Behind a servo motor's rear shield sits an encoder that needs a watertight lid, 50,000 a year, for a case at 100 °C. Measured rearward from the lid's rim, the shield offers a 69.97 h8 register 5 mm long with an O-ring, M4 threads 8.5 mm deep on an 84 mm circle at -31.5° and every 90°, and a 2 mm pin on an 81 mm circle at -23° that stands out 3.75 mm, with angles counted anticlockwise from the right as seen from the shaft's end; board, socket and wires fill a radius of 31 mm to a depth of 16.4 mm. On top, centred 10.2 mm back, a cable outlet is held by M2 screws at 10.6 mm along and 16.6 mm across that enter 3.2 mm, and a plug of 5.1 x 3.7 mm must pass below it; the lid may be 80 mm square and 35 mm long, but 10 mm screw heads on a 90 mm circle must pass its corners.

A deep cup with screw pockets and corner flutes suits die casting, in A380. It leaves the die with 1° of draft outside, 2.5° inside and 1.5° in the cored holes, and only the rim, bore and holes are machined.

The lid is 21.5 mm long with a 2.5 mm floor, which leaves 2.6 mm behind the socket. Its 70 mm bore is 5.5 mm deep, so the rim seats before the register bottoms. The M4 heads stand in pockets 4.5 mm deep, 0.5 mm below the end face.

Under the outlet the wall is about 5.5 mm thick. That takes blind M2 threads 3.9 mm deep, so no screw opens a path for water. A 7 mm hole between them passes the plug. The four lobes without screws are cored out, which keeps thick lumps from the casting.

The part in FreeCAD (millimetres):

```python
"""Encoder cover, from its rim at z = 0 back to z = -21.5: z runs toward the shaft's tip, and y is up.

REAR_Z, COVER_Z and OUTLET_Z count from the motor's flange face, 93.5 mm ahead of the rim.
"""

import math
import FreeCAD as App
import Part
from FreeCAD import Vector

FRAME = 80
FLUTE_WALL = 25.5  # from the axis to each wall of a corner flute
FLUTE_FLOOR_D = 79
FLUTE_R = 4
EDGE_R = 1.2
FRONT_L, HOUSING_L, REAR_L, COVER_L = 12.5, 72.5, 8.5, 21.5
REAR_Z = -FRONT_L - HOUSING_L
COVER_Z = REAR_Z - REAR_L
SCREW_CIRCLE = 84
BODY_SCREW_ANGLE = 31.5
COVER_SCREW_ANGLE = -BODY_SCREW_ANGLE
HEAD_ROOM = 4.7  # radius of the pockets round the M4 heads
M4_CLEAR = 4.5
M4_CORED = 4.1
DRAFT, CORE_DRAFT = 1, 2.5
STOCK = 0.5  # on machined faces of the castings
LEAD_IN = 0.5
COVER_BORE = 70
COVER_BORE_L = 5.5
DOWEL_CIRCLE = 81
DOWEL_ANGLE = -23
DOWEL_ROOM, DOWEL_DEPTH = 2.5, 5
LOBE_CORE_D = 4.6  # cores out the corners that have no screw
COVER_HEAD_Z = -17
COVER_FLOOR = 2.5
COVER_EDGE_R = 0.5
OUTLET_Z = -103.7
OUTLET_SCREWS = (10.6, 16.6)
PLUG_WAY = 7
OUTLET_THREAD_L = 3.9

Z_AXIS = Vector(0, 0, 1)


def polar(r, angle):
    return r * math.cos(math.radians(angle)), r * math.sin(math.radians(angle))


def lean(depth, angle):
    return depth * math.tan(math.radians(angle))


def revolved(points):
    """A half section of (radius, z) points, revolved about z."""
    corners = [Vector(r, 0, z) for r, z in points]
    return Part.Face(Part.makePolygon(corners + corners[:1])).revolve(Vector(0, 0, 0), Z_AXIS, 360)


def four_quarters(z, quarter):
    """A closed wire: a quarter's arcs (x, y, r, start, end), repeated four times and joined by lines."""
    arcs = []
    for turn in (0, 90, 180, 270):
        spin = App.Rotation(Z_AXIS, turn)
        for x, y, r, start, end in quarter:
            arcs.append([spin.multVec(Vector(x, y, z) + Vector(*polar(r, a), 0))
                         for a in (start, (start + end) / 2, end)])
    edges = []
    for k, points in enumerate(arcs):
        last = arcs[k - 1][-1]
        if (points[0] - last).Length > 1e-6:
            edges.append(Part.LineSegment(last, points[0]).toShape())
        edges.append(Part.Arc(*points).toShape())
    return Part.Wire(edges)


def fluted(z, inset=0):
    """The body's outline: a square with a flute at each corner for the mounting screws."""
    side, wall, floor_r = FRAME / 2 - inset, FLUTE_WALL - inset, FLUTE_FLOOR_D / 2 - inset
    edge_r, flute_r = EDGE_R - inset, FLUTE_R + inset
    near = wall + flute_r
    far = math.sqrt((floor_r + flute_r) ** 2 - near ** 2)
    angle = math.degrees(math.atan2(near, far))
    return four_quarters(z, [
        (side - edge_r, wall - edge_r, edge_r, 0, 90),
        (far, near, flute_r, 270, 180 + angle),
        (0, 0, floor_r, angle, 90 - angle),
        (near, far, flute_r, 270 - angle, 180),
        (wall - edge_r, side - edge_r, edge_r, 0, 90),
    ])


def head_pockets(z, angle, depth):
    """Four pockets for screw heads, open to the side and to the flute."""
    x, y = polar(SCREW_CIRCLE / 2, angle)
    wires = []
    for h in (0, depth):
        r = HEAD_ROOM - lean(h, CORE_DRAFT)
        wires.append(four_quarters(z + h, [(HEAD_ROOM, HEAD_ROOM, r, 0, 90)]))
    pocket = Part.makeLoft(wires, True, True)
    pocket.translate(Vector(x + HEAD_ROOM, y + math.copysign(HEAD_ROOM, y), 0))
    return [pocket.rotated(Vector(0, 0, 0), Z_AXIS, k * 90) for k in range(4)]


def rounds(z, circle, count, angle, d, depth, draft=0):
    """Round cores of diameter d, down from level z, evenly spaced on a pitch circle."""
    cores = []
    for k in range(count):
        base = Vector(*polar(circle / 2, angle + k * 360 / count), z)
        if draft:
            cores.append(Part.makeCone(d / 2, d / 2 - lean(depth, draft), depth, base, -Z_AXIS))
        else:
            cores.append(Part.makeCylinder(d / 2, depth, base, -Z_AXIS))
    return cores


def tapped(d, pitch, depth):
    """A blind tapped hole down from z = 0: the thread, and the core drill deeper by two pitches."""
    core, drilled = (d - pitch) / 2, depth + 2 * pitch
    steps = [(0, 0), (d / 2, 0), (d / 2, depth), (core, depth), (core, drilled), (0, drilled + lean(core, 20))]
    return revolved([(r, -h) for r, h in steps])


# z points out of the wall, x across it
OUTLET_SEAT = App.Placement(
    Vector(0, FRAME / 2 - lean(STOCK + COVER_Z - OUTLET_Z, DRAFT), OUTLET_Z - COVER_Z),
    App.Rotation(Vector(1, 0, 0), -90 - DRAFT))


def cover_casting():
    """The encoder cover as it leaves the die, from its rim."""
    mouth, floor = (COVER_BORE - STOCK) / 2, -COVER_L + COVER_FLOOR
    casting = Part.makeLoft([fluted(STOCK), fluted(-COVER_L, lean(COVER_L + STOCK, DRAFT))], True, True)
    casting = casting.makeFillet(COVER_EDGE_R, [e for e in casting.Edges if abs(e.CenterOfMass.z + COVER_L) < 1e-4])
    room = Part.makeCone(mouth - lean(STOCK - floor, CORE_DRAFT), mouth, STOCK - floor, Vector(0, 0, floor))
    room = room.makeFillet(1.5, [e for e in room.Edges if abs(e.CenterOfMass.z - floor) < 1e-4])
    casting = casting.cut(room)
    casting = casting.cut(head_pockets(-COVER_L, COVER_SCREW_ANGLE, COVER_L + COVER_HEAD_Z))
    casting = casting.cut(rounds(STOCK, SCREW_CIRCLE, 4, COVER_SCREW_ANGLE, M4_CORED, STOCK - COVER_HEAD_Z, CORE_DRAFT * 0.6))
    casting = casting.cut(rounds(STOCK, SCREW_CIRCLE - 2, 4, BODY_SCREW_ANGLE, LOBE_CORE_D, 3 * LOBE_CORE_D, CORE_DRAFT * 0.6))
    return casting


bore = COVER_BORE / 2
cover = cover_casting()
cover = cover.cut(revolved([(0, STOCK), (FRAME, STOCK), (FRAME, 0), (bore + LEAD_IN, 0), (bore, -LEAD_IN), (bore, -COVER_BORE_L), (0, -COVER_BORE_L)]))
cover = cover.cut(rounds(0, SCREW_CIRCLE, 4, COVER_SCREW_ANGLE, M4_CLEAR, COVER_L))
cover = cover.cut(rounds(0, DOWEL_CIRCLE, 1, DOWEL_ANGLE, DOWEL_ROOM, DOWEL_DEPTH))

outlet = [Part.makeCylinder(PLUG_WAY / 2, FRAME / 4, Vector(0, 0, -FRAME / 8))]
height, width = OUTLET_SCREWS
for x in (-width / 2, width / 2):
    for y in (-height / 2, height / 2):
        outlet.append(tapped(2, 0.4, OUTLET_THREAD_L).translated(Vector(x, y, 0)))
cover = cover.cut([tool.transformed(OUTLET_SEAT.toMatrix()) for tool in outlet])

result = cover
Part.show(result)
```
